Rear cover over the encoder of a servo motor, carrying its feedback connector. Datum: the motor's flat back face, z rearward, y up.

- Back face: octagon 169.5 mm across flats, with four M5 threads 14.5 deep on a 171 circle at 67.5° and every 90°.
- Four nut recesses open into that face at 22.5° and every 90°. They reach in to 78 mm from the axis, and the seal must pass inside them.
- A soft gasket, 1.5 mm thick, must end up squeezed to 1.0 mm.
- Encoder and leads fill a radius of 61 mm to z 38.
- Connector at z 23, seat at y 87: 38.1 square, M3 screws at 29.4 pitch, 32 opening. It is plugged and unplugged in service.
- Coolant jets; electrical parts inside, so the material must not feed a fire.
- Make 6,000 a year.

A closed cover with a connector seat on its side is a moulding with one slide. PBT with 30% glass, V0 grade, is stiff, resists coolant and puts itself out.

The wall is 3 mm, with 1° of draft. Flutes of 7.5 mm radius in the octagon's corners make room for the screw heads. Behind the nut recesses the wall grows to 4 mm, because that is the land that seals there, from 78 mm in to 74.

Four stops, 1 mm high, stand round the screws. They meet the metal, so the gasket is squeezed by a third however hard the screws are tightened. The rim is 7 mm deep but cored from below to a 3 mm skin, so it doesn't sink, and twelve small gussets tie it to the slanting sides. The connector's screws go into heat-set M3 inserts, since threads in plastic would wear with repeated service. The roof's inside is at z 42, clear of the leads.

The part in FreeCAD (millimetres):

```python
"""Cap.

z counts rearward from the rim's face, which lies 1 mm behind the motor's back face; y is up.
The stations (..._AT, and the receptacle's "at") count from the motor's front flange face, 260 mm ahead of its back face.
"""

import math
import FreeCAD as App
import Part
from FreeCAD import Vector

HOUSING_L, RING_L, STACK_L, BRACKET_L, CAP_L = 82, 37, 74, 67, 44
RING_AT = HOUSING_L
STACK_AT = RING_AT + RING_L
BRACKET_AT = STACK_AT + STACK_L
BACK_AT = BRACKET_AT + BRACKET_L
BOLT_R = 85.5  # all body screws lie in the corners of the octagon
TIE_ANGLE, SCREW_ANGLE = 22.5, 67.5  # first nut recess; first cap screw
M5_CLEAR = 5.5
FEEDBACK = dict(flange=38.1, pitch=29.4, hole=32, top=87, at=283)  # 20-29P, 1 1/4-18 UNEF
STOP_H = 1
STOP_D = 9.6
CAP_AT = BACK_AT + STOP_H
CAP_RIM, CAP_RIM_T, CAP_BODY, CAP_DRAFT = 168, 7, 156, 1
CAP_WALL, SEAL_WALL = 3, 4  # the second is the wall that seals behind the nuts' notches
CAP_CORNER_R, CAP_ROOF_R, CAP_GROOVE_R = 2, CAP_WALL / 2, 0.8  # inside: beside the flutes, under the roof, and in the cored rim
FLUTE_R = 7.5  # room for the screw heads in the corners
GUSSET_PITCH, GUSSET_T, GUSSET_H, GUSSET_L = 14, 2, 4, 10
X, Y, Z = Vector(1, 0, 0), Vector(0, 1, 0), Vector(0, 0, 1)


def lean(height, angle):
    return height * math.tan(math.radians(angle))


def octagon(flats, z):
    """The corners of an octagon at the height z."""
    r = flats / 2 / math.cos(math.radians(22.5))
    angles = [math.radians(22.5 + 45 * i) for i in range(8)]
    return [Vector(r * math.cos(a), r * math.sin(a), z) for a in angles]


def rounded(corners, radius):
    """A closed wire along a convex polygon with rounded corners."""
    arcs = []
    for i, corner in enumerate(corners):
        a = (corners[i - 1] - corner).normalize()
        b = (corners[(i + 1) % len(corners)] - corner).normalize()
        half = a.getAngle(b) / 2
        inward = (a + b).normalize()
        reach = radius / math.tan(half)
        middle = corner + inward * (radius / math.sin(half) - radius)
        arcs.append((corner + a * reach, middle, corner + b * reach))
    edges = []
    for i, arc in enumerate(arcs):
        edges.append(Part.Arc(*arc).toShape())
        edges.append(Part.LineSegment(arc[2], arcs[(i + 1) % len(arcs)][0]).toShape())
    return Part.Wire(edges)


def prism(flats, height, taper):
    """An octagonal prism that narrows upward by the angle taper."""
    wires = []
    for corners in (octagon(flats, 0), octagon(flats - 2 * lean(height, taper), height)):
        wires.append(Part.makePolygon(corners + corners[:1]))
    return Part.makeLoft(wires, True, True)


def cones(r1, r2, height, count, start, z=0):
    """Cones on the bolt circle."""
    cone = Part.makeCone(r1, r2, height, Vector(BOLT_R, 0, z))
    return [cone.rotated(Vector(), Z, start + i * 360 / count) for i in range(count)]


def edges_at(shape, z):
    return [e for e in shape.Edges if all(abs(v.Z - z) < 0.001 for v in e.Vertexes)]


def pedestal(size, z, foot):
    """The square seat of a receptacle, on a flat that lies at the height foot."""
    height = size["top"] - foot + 1
    side = size["flange"] + 1 + 2 * lean(size["top"] - foot, 1.5)
    wires = []
    for y, inset in ((foot - 1, 0), (size["top"], lean(height, 1.5))):
        h = side / 2 - inset
        corners = [Vector(-h, y, z + h), Vector(h, y, z + h), Vector(h, y, z - h), Vector(-h, y, z - h)]
        wires.append(rounded(corners, 4 - inset))
    return Part.makeLoft(wires, True, True)


def fluted(flats, flute, height, edge=0.0):
    """An octagon with a flute in each corner, drafted toward the back."""
    body = prism(flats, height, CAP_DRAFT)
    if edge:
        body = body.makeFillet(edge, edges_at(body, height))
    return body.cut(cones(flute, flute + lean(height, CAP_DRAFT), height, 8, TIE_ANGLE))


def cap_room():
    room = fluted(CAP_BODY - 2 * CAP_WALL, FLUTE_R + CAP_WALL, CAP_L - CAP_WALL)
    seal_r = FLUTE_R + SEAL_WALL
    room = room.cut(cones(seal_r, seal_r + lean(CAP_L, CAP_DRAFT), CAP_L, 4, TIE_ANGLE))
    upright = [e for e in room.Edges if CAP_WALL < e.CenterOfMass.z < CAP_L - 2 * CAP_WALL]
    room = room.makeFillet(CAP_CORNER_R, upright)
    return room.makeFillet(CAP_ROOF_R, edges_at(room, CAP_L - CAP_WALL))


def cap_groove():
    deep = CAP_RIM_T - CAP_WALL
    island = prism(CAP_BODY, deep, -3)
    island = island.cut(cones(FLUTE_R, FLUTE_R - lean(deep, 3), deep, 8, TIE_ANGLE))
    groove = prism(CAP_RIM - 2 * CAP_WALL, deep, 3).cut(island)
    groove = groove.cut(cones(5, 5 + lean(deep, 3), deep, 4, SCREW_ANGLE))
    return groove.makeFillet(CAP_GROOVE_R, edges_at(groove, deep))


CAP_SOCKET_Z = FEEDBACK["at"] - CAP_AT
INSERT_D, INSERT_L = 4, 6

cap = fluted(CAP_BODY, FLUTE_R, CAP_L, 1.5)
inset = lean(CAP_RIM_T, 1.5)
rim = Part.makeLoft([
    rounded(octagon(CAP_RIM, 0), 6),
    rounded(octagon(CAP_RIM - 2 * inset, CAP_RIM_T), 6 - inset),
], True, True)
cap = cap.fuse(rim).removeSplitter()
# the foot of the body on the rim, inside the rim's own outline
body_foot = [e for e in edges_at(cap, CAP_RIM_T)
             if math.hypot(e.CenterOfMass.x, e.CenterOfMass.y) < CAP_RIM / 2 - 2]
cap = cap.makeFillet(0.8, body_foot)

# three gussets on each slanting side
gussets = []
foot = CAP_BODY / 2 - 1
for side in range(45, 360, 90):
    for k in (-1, 0, 1):
        y = k * GUSSET_PITCH - GUSSET_T / 2
        profile = Part.makePolygon([
            Vector(foot, y, CAP_RIM_T - 1),
            Vector(foot + GUSSET_H + 2, y, CAP_RIM_T - 1),
            Vector(foot, y, CAP_RIM_T + GUSSET_L),
            Vector(foot, y, CAP_RIM_T - 1),
        ])
        gusset = Part.Face(profile).extrude(Y * GUSSET_T)
        gussets.append(gusset.rotated(Vector(), Z, side))
cap = cap.multiFuse(gussets).removeSplitter()

cap = cap.fuse(pedestal(FEEDBACK, CAP_SOCKET_Z, CAP_BODY / 2 - 1)).removeSplitter()
cap = cap.cut(cap_room())
cap = cap.fuse(cones(STOP_D / 2 - lean(STOP_H, 3), STOP_D / 2, STOP_H, 4, SCREW_ANGLE, -STOP_H))
cap = cap.cut(cones(M5_CLEAR / 2 + 0.15, M5_CLEAR / 2, STOP_H + CAP_RIM_T, 4, SCREW_ANGLE, -STOP_H))
# the rim is cored from its face, round the screws' bosses
cap = cap.cut(cap_groove())

top = FEEDBACK["top"]
holes = [Part.makeCone(FEEDBACK["hole"] / 2, FEEDBACK["hole"] / 2 + 0.3, 14, Vector(0, top - 14, CAP_SOCKET_Z), Y)]
for x in (-FEEDBACK["pitch"] / 2, FEEDBACK["pitch"] / 2):
    for z in (-FEEDBACK["pitch"] / 2, FEEDBACK["pitch"] / 2):
        holes.append(Part.makeCylinder(INSERT_D / 2, INSERT_L + 3.5, Vector(x, top, CAP_SOCKET_Z + z), -Y))
cap = cap.cut(holes)

result = cap
Part.show(result)
```
